Sliding over a pipette's cone, this part pushes off the disposable tip. Heights are from the cone's end; x runs backward from its axis.

- Tip rim: 5.2 to 7 mm across, top at 7. Stand clear of it by 0.5 to 2 mm at rest. Push with up to 25 N, travel 8 mm.
- Cone: 5.35 mm across at 8.5, 6.6 at 30, 8 at 76; hexagon 11 mm across flats from 95; 20 mm flange at 106.
- It must enter tubes of 13 mm bore up to height 57.
- Handle mouth at 96: 22 mm wide, front at x = −12.2, back at 20.
- The pusher presses down at 98.15, in front of x = 15.3; behind that its underside is at 101.2. Its back wall, x = 17.85 to 18.95, has a window 3.2 mm wide, with a sill at 114.5 sloping 15° down toward the back.
- It clicks into that window, and a 2.2 × 1.6 mm tooth from below frees it.
- Ethanol wiping; 50,000 a year.

PP bends well in a snap latch and stands ethanol, and the shape is moulded in one piece.

The tube ends at 8.5, which is 1.5 mm above the tip. Its 5.8 mm bore clears the cone by 0.2 mm a side and still covers 12 mm² of the tip's rim: 25 N gives 2.1 MPa. Outside it grows from 8.2 to 10.4 mm at 76, slim enough for the tubes. Above that it flares into a bell, which clears the hexagon, and a flange that takes the pusher. A thin skirt stands on the flange's front part.

At the back a tongue, 2 mm thick and 7.8 wide, rises from a heel. Its barb reaches 0.8 mm into the pusher's window. The barb's underside slopes 15°, so load draws it in.

A notch runs up the tongue to a ramp 11 mm long. The tooth slides up this ramp and presses the tongue forward until the barb is free. The notch narrows 3° a side, so the mould blade that forms it shuts cleanly.

The model, in build123d:

```python
"""Ejector sleeve. Heights in this program count from the handle's mouth, 96 mm above the cone's end."""

from math import acos, cos, radians, sin, sqrt, tan
from build123d import *

mouth_z = 96  # above the cone's end
draft = 0.5
shut_off = 3  # the draft where the mould's halves shut on each other
grip_r, grip_half, grip_back, flank = 13.6, 12.5, 21.4, 19.5
seam_x = 11.6
cone_flange_z = 10
pusher_inset = 2.45
pusher_wall = 1.1
sleeve_end, sleeve_bore, sleeve_wall = 8.5 - mouth_z, 5.8, 1
sleeve_tube = [(4.1, sleeve_end), (4.7, -66), (5.2, -20)]  # radius, height
bell_z, bell_r, bell_back_r, bell_reach = -12.5, 8.6, 5.5, 8.6
foot_z, notch_x, notch_w = 1.8, 15, 4.4
heel_x, heel_z, tongue_t, tongue_w = 15.4, 4.5, 2, 7.8
latch_z, latch_h, latch_w, latch_barb, ramp_h = 18.5, 3, 2.4, 0.8, 11
latch_undercut = 15
trough_x = grip_back - pusher_inset - pusher_wall


def level(z):
    return Plane.XY.offset(z)


def outline(*points, plane=Plane.XZ):
    """A closed profile; on the XZ plane its points are (radius, height), and a third number rounds that corner."""
    with BuildSketch(plane) as sketch:
        with BuildLine():
            Polyline(*[p[:2] for p in points], close=True)
        make_face()
        for x, y, radius in [p for p in points if len(p) == 3]:
            fillet(sketch.vertices().sort_by_distance((x, y, 0))[0], radius)
    return sketch.sketch


def grip_section(inset=0.0, x0=-50, x1=50):
    """The grip: round in front, two flats, two flanks and a crowned back; the part from x0 to x1."""
    r, half, back, a = grip_r - inset, grip_half - inset, grip_back - inset, radians(flank)
    front = -sqrt(r**2 - half**2)
    rear = sqrt(grip_r**2 - grip_half**2) - inset * tan(a / 2)
    heel = back - 0.3
    heel_y = half - (heel - rear) * tan(a)
    with BuildSketch() as sketch:
        with BuildLine():
            ThreePointArc((front, half), (-r, 0), (front, -half))
            Polyline((front, -half), (rear, -half), (heel, -heel_y))
            ThreePointArc((heel, -heel_y), (back, 0), (heel, heel_y))
            Polyline((heel, heel_y), (rear, half), (front, half))
        make_face()
        fillet(sketch.vertices().group_by(Axis.X)[-1], max(3.5 - inset, 0.8))
        with Locations(((x0 + x1) / 2, 0)):
            Rectangle(x1 - x0, 50, mode=Mode.INTERSECT)
    return sketch.sketch


def under_sill(x):
    """The height at x of the latch's undercut face, which draws the barb into its window under load."""
    return latch_z - (x - trough_x) * tan(radians(latch_undercut))


def bell_section(inset=0.0):
    """Two rounds joined by their tangents."""
    big, small, a = bell_r - inset, bell_back_r - inset, acos((bell_r - bell_back_r) / bell_reach)
    front, rear = (big * cos(a), big * sin(a)), (bell_reach + small * cos(a), small * sin(a))
    with BuildSketch() as sketch:
        with BuildLine():
            ThreePointArc((-big, 0), (0, big), front)
            Line(front, rear)
            ThreePointArc(rear, (bell_reach + small, 0), (rear[0], -rear[1]))
            Line((rear[0], -rear[1]), (front[0], -front[1]))
            ThreePointArc((front[0], -front[1]), (0, -big), (-big, 0))
        make_face()
    return sketch.sketch


def sleeve_room():
    neck_r, neck_z = sleeve_tube[-1][0] - sleeve_wall, sleeve_tube[-1][1] + 0.5
    with BuildPart() as room:
        revolve(outline((0, sleeve_end), (sleeve_bore / 2, sleeve_end), (sleeve_tube[1][0] - sleeve_wall, sleeve_tube[1][1]), (neck_r, neck_z),
                        (0, neck_z)), Axis.Z)
        with BuildSketch(level(neck_z)):
            Circle(neck_r)
        with BuildSketch(level(bell_z + 1)):
            add(bell_section(sleeve_wall))
        loft()
        with BuildSketch(level(bell_z + 1)):
            add(bell_section(sleeve_wall))
        with BuildSketch(level(foot_z)):
            add(bell_section(sleeve_wall - 0.2))
        loft()
    return room.part


def sleeve_notch():
    back, far, top = heel_x + tongue_t, grip_back + 1, latch_z + 1
    with BuildPart() as notch:
        with BuildSketch():
            with Locations((notch_x, 0)):
                Rectangle(6, notch_w, align=(Align.MIN, Align.CENTER))
        extrude(amount=top, taper=shut_off)
        # Ramp and barb: the tooth, pushed up the notch from below, cams the tongue out of the window
        extrude(outline((notch_x, latch_z - ramp_h), (heel_x + 0.9, latch_z - ramp_h), (back, under_sill(back)), (far, under_sill(far)),
                        (far, top), (notch_x, top)), notch_w, both=True, mode=Mode.SUBTRACT)
    return notch.part


(neck_r, neck_z), skirt_z = sleeve_tube[-1], cone_flange_z - 1
with BuildPart() as sleeve:
    revolve(outline((0, sleeve_end), *sleeve_tube, (0, neck_z)), Axis.Z)
    fillet(sleeve.edges().sort_by(Axis.Z)[0], 0.3)
    with BuildSketch(level(neck_z)):
        Circle(neck_r)
    with BuildSketch(level(bell_z)):
        add(bell_section())
    loft()
    with BuildSketch(level(bell_z)):
        add(bell_section())
    with BuildSketch():
        add(bell_section(-0.2))
    loft()
    fillet(sleeve.edges().filter_by_position(Axis.Z, bell_z - 0.1, bell_z + 0.1), 3)
    with BuildSketch():
        add(grip_section(pusher_inset))
    extrude(amount=foot_z)
    fillet(sleeve.faces().filter_by(Plane.XY).filter_by_position(Axis.Z, 0, 0)[0].edges(), 0.4)
    with BuildSketch(level(foot_z)):  # skirt
        add(grip_section(pusher_inset, x1=seam_x - 1))
    extrude(amount=skirt_z - foot_z, taper=1)
    with BuildSketch(level(skirt_z)):
        add(grip_section(pusher_inset + sleeve_wall, x1=seam_x))
    extrude(amount=foot_z - skirt_z, taper=draft, mode=Mode.SUBTRACT)
    add(sleeve_room(), mode=Mode.SUBTRACT)
    with BuildSketch(level(foot_z)):  # heel
        add(grip_section(pusher_inset, heel_x))
    extrude(amount=heel_z - foot_z)
    tongue_x, reach = heel_x + tongue_t / 2, trough_x + latch_barb
    with BuildSketch(level(heel_z)):  # tongue and barb
        with Locations((tongue_x, 0)):
            Rectangle(tongue_t, tongue_w)
    extrude(amount=latch_z + latch_h - heel_z, taper=draft)
    extrude(outline((tongue_x, latch_z - 1), (reach, latch_z - 1), (reach, latch_z + 0.6), (tongue_x + 0.7, latch_z + latch_h),
                    (tongue_x, latch_z + latch_h)), latch_w / 2, both=True)
    add(sleeve_notch(), mode=Mode.SUBTRACT)

result = sleeve.part
```
